The gripping bar of a brick clamp needs a carrier for its tubes, which are 82.55 mm square and lie end to end with their backs in one plane. A short one in the middle sits on a 20 mm peg and two M12 screws, 76 mm to each side. The two outer ones start 100 mm from the middle, draw out 160 mm, and are each locked by an M12 screw at 392 mm, under a 38 mm disc that must be kept in place. Two legs stand on top, 298 mm to one side of the middle and 238 mm to the other, from 18 mm behind the tubes' backs to 77 mm in front. Rubber stands 40 mm out from the tubes' fronts, and only it may touch the bricks. The grip is 41.5 kN, spread over up to 1,250 mm. The carrier must be shorter than 1,100 mm. Yearly: 80.

The tubes must slide and their rubber must face the load, so the carrier is a channel, open to the front. It is folded from 6.35 mm S355 plate, which needs no tooling. It is 99 mm high outside, which leaves the tubes about 1.9 mm above and below. The flanges reach 82.6 mm forward of the tubes' backs, past each leg and well behind the rubber's face. A leg's rear 11 mm needs a plate behind the web.

On the widest pack about 400 mm of load hangs out beyond one leg: 33 N/mm × 400² / 2 = 2.6 kNm. The channel alone takes that at about 110 MPa. It is 930 mm long, so a tube that is drawn right out still has 205 mm inside.

The holes are cut in the flat. After folding, a recess 44 mm wide and 3 mm deep is milled at each lock screw, to seat its disc.

The model, in build123d:

```python
"""Sleeve. A channel along x; the web's outer face lies on z = 0."""

from build123d import *

T6 = 6.35
M12_CLEAR = 13.5
SLEEVE_L, SLEEVE_H, SLEEVE_R = 930, 99, 11
SLEEVE_FLANGE = 89  # reaches past the front of each leg, whose rear 11 mm stands behind the web
T_SCREW_X = 76
PEG_HOLE = 20.5
RECESS_X, RECESS_L, RECESS_W, RECESS_DEEP = 375, 78, 44, 3
LOCK_X = RECESS_X + (RECESS_L - RECESS_W) / 2
UP = (Align.CENTER, Align.CENTER, Align.MIN)
SLEEVE_HOLES = [(PEG_HOLE, 0), *[(M12_CLEAR, s * x) for x in (T_SCREW_X, LOCK_X) for s in (-1, 1)]]

with BuildPart() as sleeve:
    with BuildSketch(Plane.YZ):
        with Locations((0, SLEEVE_FLANGE)):
            RectangleRounded(SLEEVE_H, 2 * SLEEVE_FLANGE, SLEEVE_R + T6)
            RectangleRounded(SLEEVE_H - 2 * T6, 2 * (SLEEVE_FLANGE - T6), SLEEVE_R, mode=Mode.SUBTRACT)
        Rectangle(SLEEVE_H, SLEEVE_FLANGE, align=(Align.CENTER, Align.MIN), mode=Mode.INTERSECT)
    extrude(amount=SLEEVE_L / 2, both=True)
    for d, x in SLEEVE_HOLES:
        with Locations((x, 0)):
            Cylinder(d / 2, T6, align=UP, mode=Mode.SUBTRACT)
    with BuildSketch():
        with Locations((-RECESS_X, 0), (RECESS_X, 0)):
            SlotOverall(RECESS_L, RECESS_W)
    extrude(amount=RECESS_DEEP, mode=Mode.SUBTRACT)

result = sleeve.part
```
